Inside a robot's connector housing, three motor cables end in panel couplings and six thinner cables need strain relief. One part holds them all over the opening through which they leave. Datum: the opening's centre, on the flange's top face.

- Opening 110 mm across; M5 threads in the flange at (-14, ±64)
- Three M23 couplings on a 22 mm radius, one at (22, 0), the others 120° apart; each has a 27 mm collar below and a 27 mm hexagon nut above
- The six cables, three of 8 mm and three of 4 mm, come down side by side behind the couplings, at about x = -40
- A clamp bar 82 mm long grips them with two M4 screws 70 mm apart, 17 mm above the flange
- The housing, 85 mm in inside radius, is lowered over everything; an earth block begins at x = 60
- Dry; hand forces from plugging; 200 a year

Couplings need a level sheet, and the cable clamp needs an upright face. One piece of 3 mm aluminium does both: laser cut, then bent up once at the back with a 4 mm inner radius.

The level part bridges the opening and is 146 mm wide, which reaches past the screws at y = ±64. Its three holes are 23.4 mm, 0.2 mm clear all round the M23 threads. The front corners have a 24 mm radius and stay about 9 mm clear of the housing as it comes down; the ends of the back keep 3 mm.

The upright back stands at x = -37 and rises to 27 mm, so the clamp at 17 mm lies fully on it. Two 5.4 mm holes there take pressed-in M4 nuts, so nobody has to hold a nut behind the back.

The model, in FreeCAD:

```python
"""Junction plate. Bridges the flange's bore; of 3 mm sheet, bent up once at the back"""

import math
import FreeCAD as App
import Part
from FreeCAD import Vector

CLEAR = {3: 3.4, 4: 4.5, 5: 5.5, 6: 6.6, 8: 9, 10: 11, 12: 13.5}
JUNCTION_BEND, JUNCTION_FRONT, JUNCTION_HALF, JUNCTION_R, JUNCTION_SCREWS = -30, 42, 73, 24, [(-14, -64), (-14, 64)]
GRIP_Z = 17
GRIP_SPAN = 70
CLINCH_NUT = (7.9, 2, 5.4, 0.9)  # M4: body and shank, each across and high
COUPLING_R = 22
COUPLING_D = 23
INLET_PLAY = 0.2
CARRIER_T = 3
CARRIER_BEND = 4
CARRIER_RIB = 20
SIDES = (1, -1)


def polar(radius, angle):
    return radius * math.cos(math.radians(angle)), radius * math.sin(math.radians(angle))


def circle_of(radius, count, start=0):
    return [polar(radius, start + 360 * i / count) for i in range(count)]


COUPLINGS = circle_of(COUPLING_R, 3, -120)
GRIP_SCREWS = [(s * GRIP_SPAN / 2, 0) for s in SIDES]
CARRIER_R = CARRIER_BEND + CARRIER_T
GRIP_SEAT = Vector(JUNCTION_BEND - CARRIER_R, 0, GRIP_Z)


def junction_web():
    web = Part.makeBox(JUNCTION_FRONT - JUNCTION_BEND, 2 * JUNCTION_HALF, CARRIER_T,
                       Vector(JUNCTION_BEND, -JUNCTION_HALF, 0))
    corners = [e for e in web.Edges
               if abs(e.CenterOfMass.x - JUNCTION_FRONT) < 1e-6 and abs(e.CenterOfMass.z - CARRIER_T / 2) < 1e-6]
    web = web.makeFillet(JUNCTION_R, corners)
    holes = [Part.makeCylinder(COUPLING_D / 2 + INLET_PLAY, CARRIER_T, Vector(x, y, 0)) for x, y in COUPLINGS]
    holes += [Part.makeCylinder(CLEAR[5] / 2, CARRIER_T, Vector(x, y, 0)) for x, y in JUNCTION_SCREWS]
    return web.cut(holes)


def bent_leg(angle, leg):
    """Section of a flange that is bent up about the origin from a web on its -x side."""
    outer = [Vector(*polar(CARRIER_R, a - 90), 0) for a in (0, angle / 2, angle)]
    inner = [Vector(*polar(CARRIER_BEND, a - 90), 0) for a in (0, angle / 2, angle)]
    along = Vector(*polar(leg, angle), 0)
    return Part.Face(Part.Wire([
        Part.Arc(*outer).toShape(),
        Part.makeLine(outer[2], outer[2] + along),
        Part.makeLine(outer[2] + along, inner[2] + along),
        Part.makeLine(inner[2] + along, inner[2]),
        Part.Arc(*reversed(inner)).toShape(),
        Part.makeLine(inner[0], outer[0]),
    ]))


section = bent_leg(90, CARRIER_RIB)
section.Placement = App.Placement(
    Vector(JUNCTION_BEND, -JUNCTION_HALF, CARRIER_R),
    App.Rotation(Vector(-1, 0, 0), Vector(0, 0, 1), Vector(0, 1, 0), "XYZ"),
)
flange = section.extrude(Vector(0, 2 * JUNCTION_HALF, 0))
plate = junction_web().fuse(flange).removeSplitter()
plate = plate.cut([
    Part.makeCylinder(CLINCH_NUT[2] / 2, CARRIER_T, GRIP_SEAT + Vector(0, -x, y), Vector(1, 0, 0))
    for x, y in GRIP_SCREWS
])

result = plate
Part.show(result)
```
